- Holds a crank on its shaft by passing on the pull of an end screw.
- Datum: the crank's front face, on the shaft's axis.
- The crank has a 30 mm opening here, 3 mm deep, with its edge broken by 0.5. A 10 mm keyway and, opposite it, a 2 mm slit run out through the face from this opening, past the washer's rim. The shaft's end lies 3.5 mm behind the face and mustn't be touched.
- Screw: M10 countersunk, 90°, head 22.4 mm across, tightened to 35 N m.
- A 20 mm rod sweeps past in front. It comes within about 8 mm of the crank's face, and 3 mm must stay free.
- Indoor use, 360 pieces a year.

The rod leaves about 5 mm of height, yet the screw's head needs (22.4 - 11) / 2 = 5.7 mm of countersink. A flat washer that thin couldn't back the whole head, and would dish into the crank's opening.

So the washer is 4 mm thick in front, with a 3 mm spigot behind it. The spigot is 29.5 mm across, fits the 30 mm opening and stops 0.5 mm short of the shaft. The countersink now has 7 mm of metal to sit in, and the head ends flush.

The 35 mm rim bears on the crank's face. At roughly 17 kN of screw pull, the ring between 31 and 35 mm, of which keyway and slit leave 183 mm², takes about 93 MPa. A 2.5 mm bevel on the front edge gives the passing rod more room. Everything is round, so it is turned from free-cutting bar in one chucking, parted off and zinc plated.

The part in FreeCAD (millimetres):

```python
"""End washer. Draws the crank home on its shaft. Bevel and countersink leave the rod room to pass, and the spigot backs the screw's whole head."""

import FreeCAD as App
import Part
from FreeCAD import Vector

CLEARANCE = {2: 2.4, 3: 3.4, 4: 4.5, 6: 6.6, 8: 9, 10: 11}
CRANK_LIP_D, CRANK_LIP_T = 30, 3  # under the end washer, 0.5 clear of the shaft's end
EDGE_BREAK = 0.5
END_SCREW_D = 10
END_SCREW_HEAD = 22.4
WASHER_D, WASHER_T, WASHER_BORE, WASHER_BEVEL = 35, 4, CLEARANCE[END_SCREW_D], 2.5
SPIGOT_D, SPIGOT_L = CRANK_LIP_D - 0.5, CRANK_LIP_T  # behind the end washer, inside the crank's lip

washer = Part.makeCylinder(WASHER_D / 2, WASHER_T)
top_edges = [e for e in washer.Edges if abs(e.CenterOfMass.z - WASHER_T) < 1e-3]
washer = washer.makeChamfer(WASHER_BEVEL, top_edges)

spigot = Part.makeCylinder(SPIGOT_D / 2, SPIGOT_L, Vector(0, 0, -SPIGOT_L))
bottom_edges = [e for e in spigot.Edges if abs(e.CenterOfMass.z + SPIGOT_L) < 1e-3]
spigot = spigot.makeChamfer(EDGE_BREAK, bottom_edges)

part = washer.fuse(spigot).removeSplitter()

# 90 degree countersink: the cone is as deep as its radius
sink_r = END_SCREW_HEAD / 2
bore = Part.makeCylinder(WASHER_BORE / 2, WASHER_T + SPIGOT_L + 2, Vector(0, 0, -SPIGOT_L - 1))
countersink = Part.makeCone(0, sink_r, sink_r, Vector(0, 0, WASHER_T - sink_r))
part = part.cut(bore).cut(countersink)

result = part.removeSplitter()
Part.show(result)
```
